Two long beams carry a sheet router's bed and rails. We need 600 a year, one piece for both sides, turned end for end. Datum: mid-length, mid-height; y along, z up, mm.

- Rail supports: on top at z = 76.2, M8 at y = ±1,503.35. Brackets outside, M8 right through at y = ±495, z = 8.2 and 46.2.
- Cross members, inside: M8 right through, 26 either side of y = ±234, ±702, ±1,170, z = -49.2.
- Below, at z = -76.2: legs at y = ±740.1, M8 at ±45; braces at ±1,172.1, M8 at ±38, 14 inward of centre.
- Electrics, outside (y, z): M8 at (-117, -60.8), (-117, 5.2), (-289.35, -33.8); M4 at (1,229, -55.8), (1,311, -55.8), and y = 300, 690, 1,080 at z = -18.8.

The rails are 3,048 long. Load: 400 N rolling anywhere, 1,200 N spread. Width up to 60.

The neighbours fix height and length, so what is left is section and wall. I take 50.8 x 152.4 x 3 mm rectangular tube in S235, sawn to 3,048 mm, drilled in a jig and painted. With 400 N at the very end, 784 mm beyond the legs and ignoring the braces, it bends about 0.3 mm. It weighs 28 kg.

A 3 mm wall is too thin to tap for M8 and would cave in under a through bolt. So there are two kinds of hole. Through bolts get 12.2 mm holes in both walls, wide enough for a spacer sleeve that takes the clamp force. Everything fixed to one wall gets a hole for a rivet nut, 11 mm for M8 and 6 mm for M4.

All holes for the electrics are drilled in every beam. Some go unused, but one jig and one stock item then serve both sides.

CAD program (build123d, mm):

```python
"""Side beam."""

from typing import NamedTuple
from build123d import *

X = Vector(1, 0, 0)
Z = Vector(0, 0, 1)
BOTH = (-1, 1)
PITCH = {4: 0.7, 5: 0.8, 6: 1, 8: 1.25, 10: 1.5, 12: 1}  # M12 with a fine pitch, the others coarse


class Bore(NamedTuple):
    """A hole from its mouth inward; depth is that of the full diameter, or of the thread."""
    at: tuple
    along: Vector
    d: float
    depth: float
    kind: str = "drill"  # drill, ream or tap
    blind: bool = False
    sink: float = 0


STRUT = 41.3
HALF = STRUT / 2
FLAT = 6
LENGTH = 3048
BEAM_W, BEAM_H, BEAM_WALL = 50.8, 152.4, 3
BEAM_TOP = 860
BEAM_Z, BEAM_UNDER = BEAM_TOP - BEAM_H / 2, BEAM_TOP - BEAM_H
TUBE_W, TUBE_H = 25.4, 50.8
CROSS_TOP, CROSS_PITCH = 760, 468
CROSS_Z = CROSS_TOP - TUBE_H / 2
CROSS_YS = [(k - 2.5) * CROSS_PITCH for k in range(6)]
TAB_BOLT = 26
SLEEVE_HOLE = 12.2
RIVET_NUTS = {4: (6, 11), 6: (9, 16), 8: (11, 19), 10: (13, 21)}  # hole and length
LEG = 50.8
BRACE_Y = CROSS_YS[4] + TUBE_W
LEG_Y = BRACE_Y + TUBE_W / 2
LEG_TOP = BEAM_UNDER - FLAT
KNEE_WALL = 5
KNEE_Z = 300
CAP_BOLT = 45
PAD_BOLT_X = -14
PAD_BOLT_Y = 38
PAD_Y = LEG_Y + LEG / 2 + KNEE_WALL + LEG_TOP - KNEE_Z
STANDOFF_Y = LENGTH / 2 - HALF
BRACKET_Y, BRACKET_BOLT_ZS = 495, (792, 830)
GANTRY_FRONT = -100
FRONT_Y = GANTRY_FRONT + HALF
X_FORWARD = 1500
X_TRAVEL = 2472
WHEEL_Y = 68
SOCKET_Y = -90
SOCKET_Z = 735
SOCKET_BOLT = 27
SOCKET_BOLT_ZS = (-12, 54)
LOOP_BOLT_YS = (40, WHEEL_Y)
LOOP_END_Z = 750
LOOP_MID = sum(LOOP_BOLT_YS) / 2
LOOP_END_Y = FRONT_Y + LOOP_MID + X_TRAVEL / 2 - X_FORWARD
BUTTON_Y = 1270
BUTTON_Z = 728
BUTTON_SCREW = 41
CLIP_YS = (1080, 690, 300)
CLIP_Z = 765
SIDE_BEAM_BORES = (
    [Bore((BEAM_W / 2, y + s * TAB_BOLT, CROSS_Z - BEAM_Z), -X, SLEEVE_HOLE, BEAM_W) for y in CROSS_YS for s in BOTH]
    + [Bore((BEAM_W / 2, s * BRACKET_Y, z - BEAM_Z), -X, SLEEVE_HOLE, BEAM_W) for s in BOTH for z in BRACKET_BOLT_ZS]
    + [Bore((0, s * STANDOFF_Y, BEAM_H / 2), -Z, RIVET_NUTS[8][0], BEAM_WALL) for s in BOTH]
    + [Bore((0, e * LEG_Y + s * CAP_BOLT, -BEAM_H / 2), Z, RIVET_NUTS[8][0], BEAM_WALL) for e in BOTH for s in BOTH]
    + [Bore((PAD_BOLT_X, e * PAD_Y + s * PAD_BOLT_Y, -BEAM_H / 2), Z, RIVET_NUTS[8][0], BEAM_WALL) for e in BOTH for s in BOTH]
    + [Bore((BEAM_W / 2, SOCKET_Y - SOCKET_BOLT, SOCKET_Z + z - BEAM_Z), -X, RIVET_NUTS[8][0], BEAM_WALL) for z in SOCKET_BOLT_ZS]
    + [Bore((BEAM_W / 2, LOOP_END_Y, LOOP_END_Z - BEAM_Z), -X, RIVET_NUTS[8][0], BEAM_WALL)]
    + [Bore((BEAM_W / 2, BUTTON_Y + s * BUTTON_SCREW, BUTTON_Z - BEAM_Z), -X, RIVET_NUTS[4][0], BEAM_WALL) for s in BOTH]
    + [Bore((BEAM_W / 2, y, CLIP_Z - BEAM_Z), -X, RIVET_NUTS[4][0], BEAM_WALL) for y in CLIP_YS])


def outline(corners, holes=(), plane=Plane.XY):
    """A polygon with rounded corners, less round holes (x, y, d) and slots along x (x, y, d, play)."""
    with BuildSketch() as sketch:
        Polygon(*[c[:2] for c in corners], align=None)
        for x, y, radius in (c for c in corners if len(c) == 3):
            fillet(sketch.vertices().sort_by_distance((x, y, 0))[0], radius)
        for x, y, d, *play in holes:
            with Locations((x, y)):
                if any(play):
                    SlotCenterToCenter(play[0], d, mode=Mode.SUBTRACT)
                else:
                    Circle(d / 2, mode=Mode.SUBTRACT)
    return plane * sketch.sketch


def core_depth(hole):
    """How deep the tap drill's full diameter goes."""
    return hole.depth + 1.6 * PITCH[hole.d]


def drill(bores):
    cutters = []
    for hole in bores:
        r = hole.d / 2
        side = [(hole.sink / 2, 0), (r, hole.sink / 2 - r)] if hole.sink else [(r, 0)]
        side += [(r, hole.depth), (0, hole.depth)]
        if hole.blind and hole.kind == "tap":
            core = r - PITCH[hole.d] / 2
            side[-1:] = [(core, hole.depth), (core, core_depth(hole)), (0, core_depth(hole) + 0.6 * core)]
        elif hole.blind:
            side[-1] = (0, hole.depth + 0.6 * r)
        section = outline([(0, 0)] + side, plane=Plane.XZ).face()
        cutters.append(Plane(hole.at, z_dir=hole.along) * Solid.revolve(section, 360, Axis.Z))
    if cutters:
        add(cutters, mode=Mode.SUBTRACT)


def tube_section(plane, width, height, wall):
    with BuildSketch(plane) as sketch:
        RectangleRounded(width, height, 2 * wall)
        RectangleRounded(width - 2 * wall, height - 2 * wall, wall, mode=Mode.SUBTRACT)
    return sketch.sketch


with BuildPart() as piece:
    extrude(tube_section(Plane.XZ, BEAM_W, BEAM_H, BEAM_WALL), LENGTH / 2, both=True)
    drill(SIDE_BEAM_BORES)

result = piece.part
```
